We need a removable wall for the eight-sided hub of a cargo drone, eight per machine and 400 a year. Behind it are power switches and boards that need cooling air and that the owner must reach with one hand tool.

Take the middle of the opening as datum. Floor and roof are 118 mm apart. The floor is 4 mm thick and has two slots, 26 x 2.5 mm, at 70 mm either side of the middle. An upright bar stands directly behind the wall on the centreline, with M3 threads 47 mm above and below the datum.

The wall has to come straight outwards between two arm blocks. They leave 249 mm of width, but only 232 mm over the lowest 14 mm, where the blocks have feet. It carries no load beyond handling and the wash of the rotors. Keep it light.

Since the wall only closes an opening, 2 mm phenolic laminate is enough, routed flat in one set-up.

Two tabs, 20 mm wide, reach 2.5 mm into the floor slots and hold the lower edge. Two M3 screws into the bar do the rest. To get the tabs out, the panel must rise, so it is 115 mm high and leaves 3 mm under the roof. With the screws out, it lifts and pulls straight off.

It is 246 mm wide, which clears the blocks by about 1.5 mm a side. The lower corners are cut back by 10 mm, to a height of 16 mm, to pass the blocks' feet.

A honeycomb of 39 openings, 17 mm across flats, removes about a third of the sheet and lets air through. The webs between them are 6 mm wide. The middle column has only three cells, which leaves solid material round both screws.

The part in FreeCAD (millimetres):

```python
"""Side panel."""

import math

import FreeCAD as App
import Part
from FreeCAD import Vector

CLEAR = {3: 3.4, 4: 4.5, 5: 5.5, 6: 6.6, 8: 8.4}
HUB_INSIDE = 118
PANEL_W = 246
PANEL_T = 2
PANEL_CORNER = 1.1
TAB_X = 70
TAB_W = 20
TAB_DOWN, PANEL_LIFT = 2.5, 3  # unscrewed, a panel lifts out of the bottom plate's slots and pulls straight out
PANEL_NOTCH = (10, 16)  # its lower corners pass the root blocks' feet
HEX_FLATS, HEX_ROW, HEX_COLUMN, HEX_COLUMNS, HEX_CORNER = 17, 23, 20, 11, 2.5
PANEL_SCREW_Z = 47
HEX_CELLS = [((column - HEX_COLUMNS // 2) * HEX_COLUMN, (row - (3 - column % 2) / 2) * HEX_ROW) for column in range(HEX_COLUMNS) for row in range(4 - column % 2)]


def rounded_plate(points, radius):
    points = [Vector(x, y, 0) for x, y in points]
    plate = Part.Face(Part.makePolygon(points + points[:1])).extrude(Vector(0, 0, PANEL_T))
    upright = [e for e in plate.Edges if abs(e.CenterOfMass.z - PANEL_T / 2) < 1e-4]
    return plate.makeFillet(radius, upright)


def hex_cell():
    corner = HEX_FLATS / 2 / math.cos(math.pi / 6)
    angles = [math.radians(60 * i) for i in range(6)]
    return rounded_plate([(corner * math.cos(a), corner * math.sin(a)) for a in angles], HEX_CORNER)


cell = hex_cell()
bottom = -HUB_INSIDE / 2
right = [
    (TAB_X - TAB_W / 2, bottom),
    (TAB_X - TAB_W / 2, bottom - TAB_DOWN),
    (TAB_X + TAB_W / 2, bottom - TAB_DOWN),
    (TAB_X + TAB_W / 2, bottom),
    (PANEL_W / 2 - PANEL_NOTCH[0], bottom),
    (PANEL_W / 2 - PANEL_NOTCH[0], bottom + PANEL_NOTCH[1]),
    (PANEL_W / 2, bottom + PANEL_NOTCH[1]),
    (PANEL_W / 2, HUB_INSIDE / 2 - PANEL_LIFT),
]
left = [(-x, y) for x, y in reversed(right)]
panel = rounded_plate(right + left, PANEL_CORNER)

holes = [cell.translated(Vector(x, y, 0)) for x, y in HEX_CELLS]
for y in (PANEL_SCREW_Z, -PANEL_SCREW_Z):
    holes.append(Part.makeCylinder(CLEAR[3] / 2, PANEL_T, Vector(0, y, 0)))

result = panel.cut(holes)
Part.show(result)
```
